We need a lid for a robot's elbow, removable for belt and cable work. The datum is the front edge of its flat seat, at the middle; measure back along the seat and up from it.

The housing has six M4 threads: 11 mm back at ±46, 95 mm back at ±54 and 178 mm back at ±34. It is up to 116 mm wide at the seat and its rear wall crosses the seat about 188 mm back. The arm's cheeks pass on either side at ±62.

Under the lid, a motor's top edge rises from 3 mm above the seat near the front to 27 mm at 105 mm back. A clipped cable bundle stands 18 mm high at 124 mm back. Leave a round flat of 38 mm, 132 mm back, for an optional signal lamp.

The lid carries nothing, but it is the highest part of the elbow and will be hit. IP40. Yearly need: 2,000.

The space under the lid grows toward the rear, so the shape is a wedge: low at the front, about 45 mm high at the back. That clears the motor by about 8 mm and leaves room for cables and plugs beside it.

For 2,000 a year I die cast it in A380 with 3 mm walls. The top and rear edges are bevelled, which deflects knocks and stiffens the shell. The sides stay at least 3 mm inside the passing cheeks.

Each of the six screws stands at the bottom of a pocket 9.5 mm wide that opens upward with 4% taper a side. The middle pair also run out through the lid's sides, by about 1 mm, and the rear pair through the upper part of the rear wall; the posts still shut them off from the inside. There is 4 mm of metal under the head, and the post round each pocket comes down to the housing. An M4 x 10 therefore clamps metal on metal close to the seat, even where the lid is deepest. The lamp's place is a low round boss whose face lies 46 mm above the seat. It stays blank until someone orders the lamp.

The part in build123d (millimetres):

```python
"""Elbow cover."""

import math
from collections import namedtuple
from functools import cache
from build123d import *

COVER_WALL = 3
UP, DOWN, LEFT, RIGHT, FORE, AFT = (Vector(v) for v in ((0, 0, 1), (0, 0, -1), (0, 1, 0), (0, -1, 0), (1, 0, 0), (-1, 0, 0)))
ELBOW_Y = 59
ELBOW_R = 66
EXTENDER_FRONT = 193
HOOD = Plane((100, 0, 103)).rotated((0, -17, 0))  # seat of the elbow cover
LAMP_AT = (-132, 0, 46)
LAMP_D = 38
THREAD = {3: (0.5, 3.4, 5.5, 2.5), 4: (0.7, 4.5, 7, 3), 5: (0.8, 5.5, 8.5, 4), 6: (1, 6.6, 10, 5), 8: (1.25, 9, 13, 6), 10: (1.5, 11, 16, 8),
          12: (1.75, 13.5, 18, 10)}
LEAD_IN = 0.4
POINT = math.tan(math.radians(20))


def side(y, way=1):
    """A plane across Y that faces left (1) or right (-1)."""
    return Plane((0, y, 0), (1, 0, 0), (0, way, 0))


def outline(plane, corners):
    """A polygon through corners (u, v) or (u, v, radius)."""
    spots = [Vector(c[:2]) for c in corners]
    bends = []
    for k, c in enumerate(corners):
        here, r = spots[k], c[2] if len(c) > 2 else 0
        a, b = (spots[k - 1] - here).normalized(), (spots[(k + 1) % len(spots)] - here).normalized()
        half = math.radians(a.get_angle(b)) / 2
        reach = r / math.tan(half)
        bends.append([here + a * reach, here + (a + b).normalized() * (r / math.sin(half) - r), here + b * reach] if r else [here])
    edges = []
    for bend, following in zip(bends, bends[1:] + bends[:1]):
        edges += [Edge.make_three_point_arc(*bend)] if len(bend) > 1 else []
        edges.append(Edge.make_line(bend[-1], following[0]))
    return plane * Face(Wire(edges))


def prism(plane, corners, length):
    return Solid.extrude(outline(plane, corners), plane.z_dir * length)


def lofted(sections, ruled=True):
    return Solid.make_loft([s.outer_wire() for s in sections], ruled)


def turned(plane, profile):
    """A profile of (radius, height) corners, revolved about the plane's normal."""
    return Solid.revolve(outline(Plane(plane.origin, plane.x_dir, -plane.y_dir), profile), 360, Axis(plane.origin, plane.z_dir))


def oblong(w, h, r=0, u=0, v=0):
    return [(u - w / 2, v - h / 2, r), (u + w / 2, v - h / 2, r), (u + w / 2, v + h / 2, r), (u - w / 2, v + h / 2, r)]


def facing(at, way):
    return Plane(at, (0, 1, 0) if abs(way.X) > 0.9 else FORE - way * way.X, way)


def pairs(*spots):
    return [(s * a, b) for a, b in spots for s in (1, -1) if s > 0 or a]


def post(at, way, d, length, taper=0.0):
    """A round boss that loses taper a side for each millimetre of its length."""
    return turned(facing(at, way), [(0, 0), (d / 2, 0), (d / 2 - taper * length, length), (0, length)])


Bolts = namedtuple("Bolts", "spots way size length grip head", defaults=["ISO4762"])
Round = namedtuple("Round", "kind spots way d depth")
Flat = namedtuple("Flat", "plane a b rise cutter")


def passing(bolts, depth=None):
    return Round("drill", bolts.spots, bolts.way, THREAD[bolts.size][1], depth or bolts.grip + 0.5)


def flat_corners(cut):
    a, b = (cut.plane.to_local_coords(Vector(p)) for p in (cut.a, cut.b))
    return oblong(abs(b.X - a.X), abs(b.Y - a.Y), cut.cutter / 2, (a.X + b.X) / 2, (a.Y + b.Y) / 2)


def round_profile(kind, d, depth):
    r = d / 2
    if kind == "tap":
        pitch = THREAD[d][0]
        core, low = r - pitch / 2, depth + 2 * pitch
        return [(0, 0), (r, 0), (r, -depth), (core, -depth), (core, -low), (0, -low - core * POINT)]
    return {"drill": [(0, 0), (r, 0), (r, -depth), (0, -depth - r * POINT)],
            "ream": [(0, 0), (r + LEAD_IN, 0), (r, -LEAD_IN), (r, -depth), (r - 0.1, -depth), (r - 0.1, -depth - 1), (0, -depth - 1 - r * POINT)],
            "bore": [(0, 0), (r + LEAD_IN, 0), (r, -LEAD_IN), (r, -depth), (0, -depth)],
            "spigot": [(r - LEAD_IN, 0), (r + 6, 0), (r + 6, -depth), (r, -depth), (r, -LEAD_IN)],
            "groove": [(r - 1.5, 0), (r + 1.5, 0), (r + 1.5, -depth), (r - 1.5, -depth)],
            "countersink": [(0, 0), (r, 0), (0, -depth)]}.get(kind, [(0, 0), (r, 0), (r, -depth), (0, -depth)])


def machine(cuts):
    """Takes faces, bores and holes off the part that is being built."""
    for cut in cuts:
        if isinstance(cut, Flat):
            extrude(outline(cut.plane, flat_corners(cut)), cut.rise, dir=cut.plane.z_dir, mode=Mode.SUBTRACT, clean=False)
        elif cut.kind == "slot":
            a, b = cut.spots
            with BuildSketch(Plane((a + b) / 2, b - a, cut.way), mode=Mode.PRIVATE) as slot:
                SlotCenterToCenter((b - a).length, cut.d)
            extrude(slot.sketch, cut.depth, dir=-cut.way, mode=Mode.SUBTRACT, clean=False)
        else:
            with Locations(*[facing(p, cut.way) for p in cut.spots]):
                add(turned(Plane.XY, round_profile(cut.kind, cut.d, cut.depth)), mode=Mode.SUBTRACT, clean=False)


def take(*shapes):
    add(list(shapes), mode=Mode.SUBTRACT, clean=False)


def keep(shape):
    add(shape, mode=Mode.INTERSECT, clean=False)


def join(*shapes):
    add(list(shapes), clean=False)


@cache
def elbow_skin(wall=0):
    """Side outlines from the middle outward; top and rear are bevelled more than the belly."""
    def profile(top, nose, belly):
        top, nose, belly = top + wall, nose + wall, belly + wall
        r = ELBOW_R + 10 - belly
        return [(EXTENDER_FRONT + 12, belly - 13), (EXTENDER_FRONT + 12, 96 - nose), (103, 112 - (top + nose) / 2, 60), (-22, 111 - top, 50),
                (-83 + belly + top / 6, 94 - 0.8 * top, 24 - wall),
                (-r + 4, -r + 2, r - 5), (0.45 * r, -r + 2, r - 8), (78 - belly / 2, belly - 27, 50)]
    rows = ((0, 0, 0, 0), (43 - wall / 3, 1.3, 1.3, 1.3), (48 - wall / 2, 4, 2.5, 2), (55 - 0.8 * wall, 15, 6.5, 4.5))
    sections = [outline(side(s * y, -1), profile(*inset)) for s, part in ((-1, rows[:0:-1]), (1, rows)) for y, *inset in part]
    flanks = [outline(side(s * (ELBOW_Y - wall), -1).rotated((s, 0, 0)), profile(26, 13, 9)) for s in (-1, 1)]
    return lofted([flanks[0], *sections, flanks[1]])


HOOD_BOLTS = Bolts([HOOD.from_local_coords((u, y, 4)) for y, u in pairs((46, -11), (54, -95), (34, -178))], HOOD.z_dir, 4, 10, 4)


def cover_halves(outer, inner, bolts):
    d, way = THREAD[bolts.size][2] + 2.5, bolts.way
    with BuildPart() as outside:
        join(outer)
        take(*[post(p, way, d, 60, -0.04) for p in bolts.spots])
    with BuildPart() as inside:
        join(inner)
        take(*[post(p - way * (bolts.grip + 3), way, d + 4, 70, -0.04) for p in bolts.spots])
    return outside.part, inside.part, bolts


def cover(outside, inside, bolts, *holes):
    with BuildPart() as shell:
        join(outside)
        take(inside)
        machine([passing(bolts), *holes])
    return shell.part


def elbow_cover_halves():
    """In the frame of its seat."""
    space = lambda wall: prism(side(100, -1), [(-wall, -wall / 3), (-wall - 4, 80), (-300, 80), (-300, -wall / 3)], 200)
    with BuildPart() as outer:
        join(HOOD.to_local_coords(elbow_skin()))
        keep(space(0))
        join(post(LAMP_AT, DOWN, LAMP_D, 5, -0.2))  # blank for a signal lamp
    bolts = HOOD_BOLTS._replace(spots=[HOOD.to_local_coords(p) for p in HOOD_BOLTS.spots], way=UP)
    return cover_halves(outer.part, HOOD.to_local_coords(elbow_skin(COVER_WALL)) & space(COVER_WALL), bolts)


result = cover(*elbow_cover_halves())
```
